Two flanges meet at the forearm's root, and a clamp in two halves must pull them together. Dealers open it with a hex key to change a joint.

From the seam's plane, each flange has a lip 71.6 mm across and 2.4 mm thick at its edge, a back flank of 15°, and a neck of 65.6 mm. Between their chamfers the faces touch from 52 to 70.8 mm across. The shoulders behind the necks stand 13 mm apart and are 96 mm across. A rubber cover ring will be stretched over the clamp, flush with the shoulders, and needs at least 1.3 mm of depth. A strip of foam 4 mm wide and 0.8 mm thick is stuck inside against splashes.

The seam sees 180 N m of bending and 30 N m of twist, which the flange faces should carry by friction. Plan for 8,000 halves a year.

A V-groove turns the pull of two screws into a much larger squeeze. I turn a complete ring, 93.2 mm across and 12.5 wide, and saw it in two. Each half has one clearance hole and one M5 thread, so both halves are the same part.

At 4 N m an M5 screw pulls about 4 kN. With 15° flanks and friction of 0.15 the faces are pressed together with π × 4 / tan 23.5° = 29 kN. At a mean radius of 31 mm they hold 0.15 × 29 × 31 = 135 N m of twist, against 30 asked.

To be sure the flanks bear first, the bore clears the necks by 0.9 mm and the halves stay 1.2 mm apart. The groove's bottom clears the lips by 0.55 mm, which squeezes the foam.

The 6.4 mm lugs under the screw heads are the hard spot. I estimate about 340 MPa at their root, still to be tested. That is beyond 6061-T6, so the ring is 7075-T6.

CAD program (CadQuery, mm):

```python
"""Elbow clamp half."""

import math
import cadquery as cq

PITCH = {2: 0.4, 3: 0.5, 4: 0.7, 5: 0.8, 6: 1, 8: 1.25}
TAP_DRILL = {3: 2.5, 4: 3.3, 5: 4.2, 6: 5, 8: 6.8}
CLEARANCE = {2: 2.2, 3: 3.4, 4: 4.5, 5: 5.5, 6: 6.6, 8: 9}
BAND_T = 1.4
SEAM_R, LIP_R, NECK_R, SCREW_R = 48, 35.8, 32.8, 40.9
LIP_T, FLANK = 2.4, 15  # V-flange: thickness at its tip, flank angle
CLAMP_W, CLAMP_GAP, CLAMP_LUG, CLAMP_SPOT, CLAMP_THREAD = 12.5, 1.2, 7, 8.8, 10.5
CLAMP_TAKE_UP = 0.9  # between its bore and the necks
FOAM_GAP = 0.55


def tan(degrees):
    return math.tan(math.radians(degrees))


def drill(x, d, depth):
    return cq.Workplane("XZ").center(x, 0).circle(d / 2).extrude(-depth)


def drilled_depth(size, depth):
    return depth + 2 * PITCH[size]


def tap(x, size, depth):
    return drill(x, size, depth).union(drill(x, TAP_DRILL[size], drilled_depth(size, depth)))


def clamp_groove():
    """The V that draws two flanges together, with the room inside it."""
    half = lambda r: LIP_T + (LIP_R - r) * tan(FLANK)
    bottom, inner = LIP_R + FOAM_GAP, NECK_R + CLAMP_TAKE_UP
    return [(inner, CLAMP_W / 2), (inner, half(inner)), (bottom, half(bottom)), (bottom, -half(bottom)), (inner, -half(inner)), (inner, -CLAMP_W / 2)]


outer = SEAM_R - BAND_T
clamp = (
    cq.Workplane("XZ")
    .polyline([*clamp_groove(), (outer, -CLAMP_W / 2), (outer, CLAMP_W / 2)])
    .close()
    .revolve(180, (0, 0, 0), (0, 1, 0))
    .cut(cq.Workplane("XY").box(2 * SEAM_R, CLAMP_GAP, 2 * CLAMP_W))
)

# pocket of the screw's head
pocket = (
    cq.Workplane("XZ")
    .workplane(offset=-CLAMP_LUG)
    .center(SCREW_R + 2.5, 0)
    .slot2D(5 + CLAMP_SPOT, CLAMP_SPOT)
    .extrude(-SEAM_R)
)

result = (
    clamp.cut(pocket)
    .cut(drill(SCREW_R, CLEARANCE[5], CLAMP_LUG))
    .cut(tap(-SCREW_R, 5, CLAMP_THREAD))
)
```
